Four drone arms are clamped at their roots between a floor plate and this one, which also carries the circuit boards. 600 are needed a year.

From the craft's centre, x right and y to the nose, in mm:
- Arm screws, M3, come up from below at (±13, ±5.8) and (±23, ±23). Once the boards are on, no tool reaches their upper ends. In a hard landing each outer screw sees 110 N.
- The arm roots are flat on top and begin at x = ±8.5. Nothing may stand out below this plate.
- Two boards sit above it on four upright M3 threads, on a 30.5 square.
- Posts with M3 screws from below stand at (±12.5, ±28.5).

The boards' solder joints are close by, so the plate must not conduct. Carbon fibre isn't available. Every gram counts.

Since no tool reaches the upper ends of the arm screws, their nuts must be captive. The eight holes are 4.2 mm, for press nuts whose flanges lie on top. A 6.3 mm flange spreads 110 N over 17 mm², or 6 MPa, which phenolic laminate bears easily.

The four board threads are studs pressed into 3 mm holes from below, with their heads flush, so the underside stays flat on the arms.

The plate is routed from 2 mm sheet, deeper than the 0.9 mm shanks of the nuts. Its outline follows the arms: a lobe round each outer screw, about 60 mm over the lobes, and a waist between. The ends run to y = ±33.5 to take in the posts.

A 15 x 36 mm window saves about 1.5 g. Its edges at x = ±7.5 stop 1 mm short of the arm roots, so the window doesn't uncover them.

CAD program (build123d, mm):

```python
"""Middle plate."""

from build123d import *

QUADRANTS = [(1, -1), (1, 1), (-1, 1), (-1, -1)]  # rotors 1 to 4: rear right, front right, front left, rear left
MIDDLE_T = 2
M3_HOLE = 3.1
PRESS_NUT_HOLE = 4.2
STUD_HOLE = 3
STACK = 30.5
ROOT_SCREW = (13, 5.8)
LOBE_SCREW = (23, 23)
POST = (12.5, 28.5)
WAIST = [(21.7, 11.5, 9), (33, 22.8, 7), (24.6, 32.6, 7)]  # from the waist round the lobe of one arm
MIDDLE_QUARTER = [*WAIST[:2], (25, 31.5, 6), (18.5, 30, 3), (15.5, 33.5, 3)]
MIDDLE_WINDOW = (15, 36, 4)


def outline(corners):
    """The face inside corners (x, y, radius)."""
    with BuildSketch() as shape:
        with BuildLine():
            FilletPolyline(*[c[:2] for c in corners], radius=[c[2] for c in corners], close=True)
        make_face()
    face = shape.face()
    return face if face.normal_at().Z > 0 else -face


def left_and_right(half):
    return half + [(-x, y, r) for x, y, r in half[::-1]]


def four(x, y):
    return [(sx * x, sy * y) for sx, sy in QUADRANTS]


def pattern(size, y=0):
    return [(px, y + py) for px, py in four(size / 2, size / 2)]


with BuildPart() as plate:
    with BuildSketch():
        add(outline(left_and_right([(x, -y, r) for x, y, r in MIDDLE_QUARTER[::-1]] + MIDDLE_QUARTER)))
        RectangleRounded(*MIDDLE_WINDOW, mode=Mode.SUBTRACT)
    extrude(amount=MIDDLE_T)
    with Locations(four(*ROOT_SCREW) + four(*LOBE_SCREW)):
        Hole(PRESS_NUT_HOLE / 2)
    with Locations(pattern(STACK)):
        Hole(STUD_HOLE / 2)
    with Locations(four(*POST)):
        Hole(M3_HOLE / 2)

result = plate.part
```
